Steel beams under a raised floor have a groove along the top, and the panels' edges need an even, conductive bearing there that also limits air leaks. The groove is 1.5 mm deep with an 11.8 mm floor, a 2 mm bend radius at its foot and sides rising at 25 degrees to two rounded ridges, whose crowns are 20 mm apart. The panels' undersides lie 1 mm above the crowns, with their edges 1.8 mm each side of the centreline. Screw heads 10 mm across sit in the groove 261 mm either way from the beam's middle and must stay accessible. The need is 800,000 a year.

The strip has to fill the groove and stand exactly 1 mm above the ridges, so that the panel's edge rests on it without rocking. That is one section all along: I have it extruded in hard, carbon-filled PVC and cut to length.

The top is 20 mm wide, which gives each panel about 8 mm to bear on. The belly narrows to 10.9 mm, the flat part of the groove's floor between the bends, so it sits down fully and does not ride on the radii. Conductive adhesive tape under the belly, 0.1 mm thick, holds it and passes static to the steel. The belly is 1.4 mm deep, which leaves the tape its room: at the groove's full 1.5 mm, the tape would lift the top to 1.1 mm above the ridges.

At 504 mm long it ends 4 mm short of the screw heads. The beam can then be unscrewed with the strip in place. The cost is a small open stretch at each end, where some air leaks.

CAD program (FreeCAD, mm):

```python
"""Stringer strip."""

from math import radians, tan
import FreeCAD as App
import Part
from FreeCAD import Vector

GRID = 600
STRINGER_W = 28
STRINGER_T = 2
STRINGER_BEND = 2
GROOVE_H, GROOVE_SLOPE = 1.5, 25  # sinks the screw heads
STRIP_END = 48
STRINGER_R = STRINGER_BEND + STRINGER_T
RIDGE_SPAN = STRINGER_W - 2 * STRINGER_R
RISE, EASE = tan(radians(GROOVE_SLOPE)), tan(radians(GROOVE_SLOPE / 2))
GROOVE_TOP = RIDGE_SPAN / 2 - STRINGER_R * EASE  # half widths, where the slopes meet the ridges' level and the floor
GROOVE_FOOT = GROOVE_TOP - GROOVE_H / RISE
STRIP_L = GRID - 2 * STRIP_END
STRIP_T = 1  # hard, and reaches up to the panels' undersides, so that their edges bear on the beams
TAPE_T = 0.1  # conductive adhesive tape, between the belly and the groove's floor
STRIP_FOOT = GROOVE_FOOT - STRINGER_BEND * EASE
STRIP_HALF = [(RIDGE_SPAN / 2, STRIP_T), (RIDGE_SPAN / 2, 0), (GROOVE_TOP, 0), (STRIP_FOOT, TAPE_T - GROOVE_H)]
STRIP_SECTION = [(-y, z) for y, z in STRIP_HALF] + STRIP_HALF[::-1]

points = [Vector(-STRIP_L / 2, y, z) for y, z in STRIP_SECTION]
section = Part.Face(Part.makePolygon(points + points[:1]))
strip = section.extrude(Vector(STRIP_L, 0, 0))

result = strip
Part.show(result)
```
